A module is drawn into its bay by a lever with a cam on each side, and each cam needs a fixed pin to pull on. This part holds that pin on the bay wall. Take the lever's axis, with the module home, as datum, x rearward. The pin is a 4 mm hardened dowel at x -10, pulled with 40 N; the lever's outer face runs 11.8 mm from the wall. On the axis sits a screw head of 7 mm diameter, which reaches to 5.35 mm from the wall and arrives from the rear with the module. Behind it a 15 mm flange passes 9.35 mm from the wall. Two M3 countersunk screws hold the part at x 18.5, 9.8 mm above and below the axis. The bay's back wall is at x 26.5. 1,600 a year.

The screw head travels through the same space as the part, so the catch needs a slot that is open to the rear. I make it 8 mm wide, 0.5 mm clear of the head on each side, and flare its mouth to 11 mm over the last 4 mm.

Thickness is set by the passing flange: 8.8 mm leaves 0.55 mm and gives the dowel a long seat. The lever pulls on the dowel about 4.3 mm out from that seat, so it sees 40 N x 4.3 mm = 172 N mm, or 27 MPa. Its hole is 3.98 mm for a press fit, with 4 mm of metal between it and the slot.

The outline widens from 18 mm at the front to 33 mm at the rear, where the two screws sit either side of the slot. Their countersinks go 0.45 mm below the face, so no head stands proud.

Milled 6061-T6 gives slot, bore and countersinks from one side. The part is symmetrical about the slot, so the same piece fits both walls.

CAD program (FreeCAD, mm):

```python
"""Catch."""

import FreeCAD as App
import Part
from FreeCAD import Vector

CLEAR_M3 = 3.4
SINK_M3 = 6.72  # head of an ISO 10642 M3
PRESS_FIT = 0.02  # by which a reamed hole is smaller than its dowel pin
CATCH_X, CATCH_HEIGHTS, CATCH_T = (398.5, 440), (18, 33), 8.8
CATCH_SLOT, CATCH_SCREW, CATCH_SINK = 8, (432.5, 9.8), 0.45
HUB = (414, 152)
CAM_SHUT = 10
LOCK_PIN_D = 4
SIDES = (-1, 1)

CATCH_SCREWS = [(CATCH_SCREW[0], HUB[1] + s * CATCH_SCREW[1]) for s in SIDES]
CATCH_HOLES, CATCH_SINK_D = [(x - HUB[0], z - HUB[1]) for x, z in CATCH_SCREWS], SINK_M3 + 2 * CATCH_SINK


def catch_outline():
    front, rear = (x - HUB[0] for x in CATCH_X)
    low, high = (h / 2 for h in CATCH_HEIGHTS)
    slot = CATCH_SLOT / 2
    points = [
        (0, -slot), (rear - 4, -slot), (rear, -slot - 1.5),
        (rear, -high), (rear - 6, -high), (front, -low),
        (front, low), (rear - 6, high), (rear, high),
        (rear, slot + 1.5), (rear - 4, slot), (0, slot),
    ]
    sides = Part.makePolygon([Vector(x, y, 0) for x, y in points])
    slot_end = Part.Arc(Vector(0, slot, 0), Vector(-slot, 0, 0), Vector(0, -slot, 0)).toShape()
    return Part.Face(Part.Wire(sides.Edges + [slot_end]))


catch = catch_outline().extrude(Vector(0, 0, CATCH_T))
front = CATCH_X[0] - HUB[0]
corners = [
    e for e in catch.Edges
    if abs(e.CenterOfMass.x - front) < 1e-4 and abs(e.CenterOfMass.z - CATCH_T / 2) < 1e-4
]
catch = catch.makeFillet(2, corners)

catch = catch.cut(Part.makeCylinder((LOCK_PIN_D - PRESS_FIT) / 2, CATCH_T + 2, Vector(-CAM_SHUT, 0, -1)))
sink_depth = (CATCH_SINK_D - CLEAR_M3) / 2
for x, y in CATCH_HOLES:
    catch = catch.cut(Part.makeCylinder(CLEAR_M3 / 2, CATCH_T + 2, Vector(x, y, -1)))
    catch = catch.cut(Part.makeCone(CLEAR_M3 / 2, CATCH_SINK_D / 2, sink_depth, Vector(x, y, CATCH_T - sink_depth)))

result = catch
Part.show(result)
```
